Design the crank that takes a gear motor's torque to one foot of a small walking robot. Distances are from the robot's middle plane, along the motor's shaft. The plastic shaft is 5.4 mm round with two flats 3.7 mm apart, which run from 10.5 mm to its end at 18.4 mm; the gearbox ends at 9.4 mm. The bracket that holds it reaches 12.1 mm, but leaves a radius of 7.3 mm free round the shaft's axis. The foot lies between 31.3 and 34.9 mm. Its 5.3 mm pivot hole travels 33 mm from the shaft's axis, and a recess 0.4 mm deep surrounds it outside, for the 7 mm washer of the M3 x 8 screw that keeps the foot on.

The foot sweeps right across the end of the shaft, so nothing may stand out there. At stall on a full 5 V the motor gives 0.064 N m. At this pivot the foot may be pulled sideways with 10 N, and someone leaning on the robot puts 17 N along the crank. The crank must not creep along the shaft. Each robot has two, which makes 100 a year.

The shaft stops 13 mm short of the foot, so the crank needs a long hub: 20 mm from its outer face to the start of the flats, 8.4 mm along the crank and 10.9 narrowing to 9.8 mm across. Its corners turn within 6.7 mm of the axis, so they clear the bracket. Its socket is drawn 0.2 mm over the shaft for a push fit by hand, and the flats carry the torque.

An end screw would have to be sunk deep in the hub to clear the foot, and would leave the play across the flats. Instead, the hub has a 4 mm hole in its side for a brass M3 insert, whose set screw bears on a flat. That takes up the play and stops the crank from sliding out.

It is PETG, printed standing on the hub, so the layers run along the crank and socket and spigot stand upright. The crank then juts out 16 mm above the bed and needs supports under it. The crank is 4 mm thick. The hub then bends across its layers, but 10 N at 33 mm gives only about 3 MPa, even round the socket. The 5 mm spigot is printed with a hole, then tapped M3, and has a collar that keeps the foot off the crank.

CAD program (build123d, mm):

```python
"""Motor arm. Outer face on z = 0, 30.5 from the robot's middle plane, which lies toward +z; hub upward, crank toward -y. Printed the other way up."""

import math
from build123d import *

CRANK = 33  # from the shaft's axis to the spigot's
M3_PILOT = 2.5
INSERT_D = 4
LEAD_IN = 0.4
EDGE, SOFT_EDGE = 0.3, 0.5  # the chamfer and the radius that break edges
SHAFT_D, SHAFT_FLATS, SHAFT_L, FLAT_L = 5.4, 3.7, 36.8, 7.9
ARM_OUT = 30.5
TIP_D = 6
HUB_W, HUB_H, MOTOR_ARM_T = 11, 8.4, 4
HUB_IN = SHAFT_L / 2 - FLAT_L
SOCKET_PLAY = 0.2  # over the motor's shaft, across its round and its flats: a push fit as printed
HUB_SCREW_X = HUB_IN + FLAT_L / 2
SPIGOT_D, COLLAR_D, COLLAR_H = 5, 7.4, 0.6  # the tip goes on through the foot
FOOT_T = 3.6
PIVOT_FLOAT = 0.2
RECESS_DEPTH = 0.4
FOOT_IN = ARM_OUT + COLLAR_H + PIVOT_FLOAT
FOOT_OUT = FOOT_IN + FOOT_T
SPIGOT_END = FOOT_OUT - RECESS_DEPTH + PIVOT_FLOAT
SPIGOT_L = SPIGOT_END - ARM_OUT


def crank_outline(root_d, root_y):
    """From a circle at root_y to the tip's eye, with straight flanks tangent to both."""
    lean = math.asin((root_d - TIP_D) / 2 / (root_y + CRANK))
    flank = [(d / 2 * math.cos(lean), y - d / 2 * math.sin(lean)) for d, y in ((TIP_D, -CRANK), (root_d, root_y))]
    (tip_x, tip_y), (top_x, top_y) = flank
    with BuildSketch() as outline:
        with BuildLine():
            Line(*flank)
            ThreePointArc((top_x, top_y), (0, root_y + root_d / 2), (-top_x, top_y))
            Line((-top_x, top_y), (-tip_x, tip_y))
            ThreePointArc((-tip_x, tip_y), (0, -CRANK - TIP_D / 2), (tip_x, tip_y))
        make_face()
    return outline.sketch


def spigot():
    """The pin that a foot turns on, standing on the crank's outer face; a collar at its root keeps the foot off the crank."""
    r, bead = SPIGOT_D / 2, (COLLAR_D - TIP_D) / 2
    with BuildPart() as pin:
        with BuildSketch(Plane.XZ):
            Polygon((0, -bead - EDGE), (TIP_D / 2 - EDGE, -bead - EDGE), (COLLAR_D / 2, 0), (COLLAR_D / 2, COLLAR_H), (r + EDGE, COLLAR_H),
                    (r, COLLAR_H + EDGE), (r, SPIGOT_L - EDGE), (r - EDGE, SPIGOT_L), (0, SPIGOT_L), align=None)
        revolve(axis=Axis.Z)
    return pin.part


def shaft_socket():
    """Takes the TT gear motor's shaft: 5.4 round, 3.7 across two flats."""
    with BuildSketch() as section:
        Circle((SHAFT_D + SOCKET_PLAY) / 2)
        Rectangle(SHAFT_FLATS + SOCKET_PLAY, 2 * SHAFT_D, mode=Mode.INTERSECT)
    return section.sketch


hub_l = ARM_OUT - HUB_IN
outline, socket, pin = crank_outline(HUB_W, HUB_H / 2 + 1), shaft_socket(), spigot()
with BuildPart() as arm:
    with BuildSketch():
        add(outline)
        with Locations((0, HUB_H / 2)):
            Rectangle(2 * HUB_W, HUB_W, align=(Align.CENTER, Align.MIN), mode=Mode.SUBTRACT)
    extrude(amount=MOTOR_ARM_T)
    with BuildSketch():
        add(outline)
        Rectangle(2 * HUB_W, HUB_H, mode=Mode.INTERSECT)
    extrude(amount=hub_l)
    fillet(arm.edges().filter_by(Axis.Z).group_by(Axis.Y)[-1], SOFT_EDGE)
    chamfer(arm.faces().sort_by(Axis.Z)[0].edges(), EDGE)
    # the socket is pushed on up to the ends of the shaft's flats
    with BuildSketch(Plane.XY.offset(hub_l)):
        add(socket)
    extrude(amount=-FLAT_L - 0.5, mode=Mode.SUBTRACT)
    chamfer(arm.faces().sort_by(Axis.Z)[-1].inner_wires()[0].edges(), LEAD_IN)
    # seat of the insert whose set screw bears on one of the flats
    with Locations(Location((-HUB_W / 2, 0, ARM_OUT - HUB_SCREW_X), (0, -90, 0))):
        Hole(INSERT_D / 2, HUB_W / 2)
    with Locations(Location((0, -CRANK, 0), (180, 0, 0))):
        add(pin)
        with Locations((0, 0, SPIGOT_L)):
            Hole(M3_PILOT / 2, SPIGOT_L + MOTOR_ARM_T)  # printed at the core size, then tapped M3

result = arm.part
```
